- One of two moving uprights in a forklift mast. The fork carriage rolls inside it, and it rolls in the fixed mast. 400 a year.
- Datum: mast centre x = 0, floor z = 0; positions are with the mast lowered.
- Carriage rollers: 89.4 diameter, 30 wide, between x = 244 and 274, axes at y = 493. They run nearly the full height and press fore and aft with 16 kN each.
- A side pad on the carriage bears on a flat face at x = 277.
- Outward rollers mount on a flat face at x = 292, at z = 85 and 435. The fixed mast's edges begin at x = 298.
- A removable plate rests on top at z = 1,965 and lifts the upright.
- Bending moment: 5.8 kN·m. The lower end stays 35 or more off the floor.

Rollers that press both ways need two parallel tracks and a web behind them, which is a channel. A rolled section brings the tracks ready-made; welding three plates would warp them.

The S355 section is 120 x 45 with 15 mm walls. Its 90 mm inside leaves 0.6 mm of play over the roller. The web fills x = 277 to 292 and so serves the side pad within and the roller mounts outside.

Its section modulus is 77.6 cm³, so 5.8 kN·m gives 75 MPa.

Sawn to 1,925 mm, it runs from z = 40 to the top plate. Two M10 holes, 24 deep, are tapped into the upper end. They sit where web and flange meet, the thickest spot, so they do not break into a roller track.

The model, in CadQuery:

```python
"""Inner channel.

Turned from the mast's datum: x runs fore and aft from the carriage rollers' axes (the mast's y = 493), y from the channel's back (the mast's x = 292) toward the mast's centre. z is up from the floor.
"""

import cadquery as cq

SIDES = (-1, 1)
PITCH = {3: 0.5, 4: 0.7, 5: 0.8, 6: 1, 8: 1.25, 10: 1.5, 12: 1.75, 16: 2}
CHANNEL_W = 120
CHANNEL_H = 45
CHANNEL_T = 15
CHANNEL_GAP = 6
OUTER_X = 343
INNER_X = OUTER_X - CHANNEL_H - CHANNEL_GAP  # backs of the channels
MAST_Z0 = 40
INNER_TOP = 1965
TOP_SCREWS = [(INNER_X - CHANNEL_T / 2 - 2, s * (CHANNEL_W / 2 - CHANNEL_T / 2 - 2)) for s in SIDES]


def tapped_hole(d, depth):
    """Tapped hole down from the origin, drilled deeper at its core size, with the drill's point."""
    core, deep = d - PITCH[d], depth + 2 * PITCH[d]
    return (
        cq.Workplane("XZ")
        .polyline([
            (0, 0),
            (d / 2, 0),
            (d / 2, -depth),
            (core / 2, -depth),
            (core / 2, -deep),
            (0, -deep - 0.3 * core),
        ])
        .close()
        .revolve(360, (0, 0), (0, 1))
    )


def channel(z1):
    """Rolled channel, its back on y = 0."""
    w, t = CHANNEL_W / 2, CHANNEL_T
    return (
        cq.Workplane("XY", origin=(0, 0, MAST_Z0))
        .polyline([
            (w, 0), (w, CHANNEL_H), (w - t, CHANNEL_H), (w - t, t),
            (t - w, t), (t - w, CHANNEL_H), (-w, CHANNEL_H), (-w, 0),
        ])
        .close()
        .extrude(z1 - MAST_Z0)
    )


upright = channel(INNER_TOP)
for x, y in TOP_SCREWS:
    upright = upright.cut(tapped_hole(10, 24).translate((y, INNER_X - x, INNER_TOP)))

result = upright
```
